Two of these pieces, side by side, form the neck of a buildable toy figure (40,000 a year), and when a child lifts the 0.72 kg toy by its head each carries about 3.5 N along its length. Taking the middle of the neck piece as datum, 7.06 mm pegs enter there from the front and the back; a similar peg, 4.8 mm long, comes straight down from the head's spine, whose face is 15 mm above; and a 7 mm pin passes from side to side 10 mm below. Other pieces stand 5 mm away at the front, the back and one side, and all joints are pushed together by hand and must come apart again.

Connections arrive along three directions, so a beam with parallel holes won't do. I put one hole in each direction on the 10 mm grid: a blind socket in the top end, a through hole from front to back in the middle, and one from side to side at the bottom. The piece is 9.9 mm square and 29.9 mm long, just inside its neighbours.

All holes have a 7.0 mm waist, which squeezes the pegs by 0.06 mm, and a wider mouth for the pegs' collars. The socket is 8.8 mm deep, and 2.5 mm of plastic remains between its floor and the middle hole.

I mould it in ABS, with slides for the two directions that the mould's opening can't draw. Left solid, the block would sink around the bores. Recesses therefore bare a tube, 9.4 mm across, round the socket and the middle hole, with walls of about 1.2 mm, while the end face stays a full square to bear on the spine.

CAD program (FreeCAD, mm):

```python
"""Three-hole dual beam, about its middle. It lies along x, with its top end toward -x and its back toward +y.

Each letter of row is a cell, from the top down: S an end socket, C a hole from front to back (y), H a hole from side to side (z).
"""

import math
import FreeCAD as App
import Part
from FreeCAD import Vector

PITCH = 10
GAP = 0.1  # between neighbours on the grid
BEAM = PITCH - GAP
BEAM_CORNER = 0.8
DRAFT, ROUND_DRAFT = 0.6, 0.9  # degrees, on walls and on holes and bosses
LEAN = math.tan(math.radians(ROUND_DRAFT))
BORE = 7
MOUTH, MOUTH_DEPTH, WAIST_DEPTH = 7.8, 1.5, 3.5
SOCKET_DEPTH = 8.8
TUBE = 9.4  # round a socket or cross hole, where the beam is cored


def turned(*profile):
    """A body of revolution about z through the points (radius, z)."""
    points = [Vector(r, 0, z) for r, z in profile]
    face = Part.Face(Part.makePolygon(points + points[:1]))
    return face.revolve(Vector(0, 0, 0), Vector(0, 0, 1), 360)


def on_taper(d, depth):
    """The point (radius, depth) on the taper of a hole; d is reached where its straight waist begins."""
    return d / 2 + (WAIST_DEPTH - depth) * LEAN, depth


def oblong(length, width, corner, z):
    """The outline of a rounded rectangle at height z."""
    x, y = length / 2 - corner, width / 2 - corner
    centres = [Vector(x, y, z), Vector(-x, y, z), Vector(-x, -y, z), Vector(x, -y, z)]
    arcs = [Part.makeCircle(corner, c, Vector(0, 0, 1), 90 * k, 90 * k + 90) for k, c in enumerate(centres)]
    edges = []
    for k, arc in enumerate(arcs):
        edges += [Part.makeLine(arcs[k - 1].Vertexes[-1].Point, arc.Vertexes[0].Point), arc]
    return Part.Wire(edges)


def both_ways(length, width, corner, reach):
    """A rounded rectangle drawn to both sides of a parting line, with draft."""
    inset = reach * math.tan(math.radians(DRAFT))
    sections = [
        oblong(length - 2 * d, width - 2 * d, corner - d, z)
        for d, z in [(inset, -reach), (0, 0), (inset, reach)]
    ]
    return Part.makeLoft(sections, True, True)


def cells(count):
    """The middles of a row of holes on the grid."""
    return [PITCH * (k - (count - 1) / 2) for k in range(count)]


def hole_flank(depth):
    return [(0, -GAP), (MOUTH / 2 + 0.03, -GAP), (MOUTH / 2 - 0.02, MOUTH_DEPTH), on_taper(BORE, MOUTH_DEPTH), on_taper(BORE, depth)]


def socket(depth):
    """A hole with one mouth and a slightly dished floor, entering a face at z = 0 upward."""
    return turned(*hole_flank(depth), (0, depth + 0.15))


def stepped_hole():
    """The system's hole, about its middle: a bore with a wider mouth at each face."""
    half = [(r, depth - BEAM / 2) for r, depth in hole_flank(WAIST_DEPTH)]
    return turned(*half, *[(r, -z) for r, z in half[::-1]])


def coring(length, width, floor, axis):
    """The recesses that bare a tube along axis."""
    block = Part.makeBox(length, width, BEAM / 2 - floor, Vector(-length / 2, -width / 2, floor))
    recess = block.cut(Part.makeCylinder(TUBE / 2, PITCH, axis * (-PITCH / 2), axis))
    return Part.makeCompound([recess, recess.mirror(Vector(0, 0, 0), Vector(0, 0, 1))])


row = "SCH"

top, middle, bottom = cells(len(row))
length = len(row) * PITCH - GAP

body = both_ways(length, BEAM, BEAM_CORNER, BEAM / 2)
tools = [
    socket(SOCKET_DEPTH).rotated(Vector(0, 0, 0), Vector(0, 1, 0), 90).translated(Vector(-length / 2, 0, 0)),
    coring(7.4, 7.6, 3.1, Vector(1, 0, 0)).translated(Vector(top, 0, 0)),
    stepped_hole().rotated(Vector(0, 0, 0), Vector(1, 0, 0), 90).translated(Vector(middle, 0, 0)),
    coring(9.8, 7.6, 2.4, Vector(0, 1, 0)).translated(Vector(middle, 0, 0)),
    stepped_hole().translated(Vector(bottom, 0, 0)),
]

result = body.cut(tools)
Part.show(result)
```
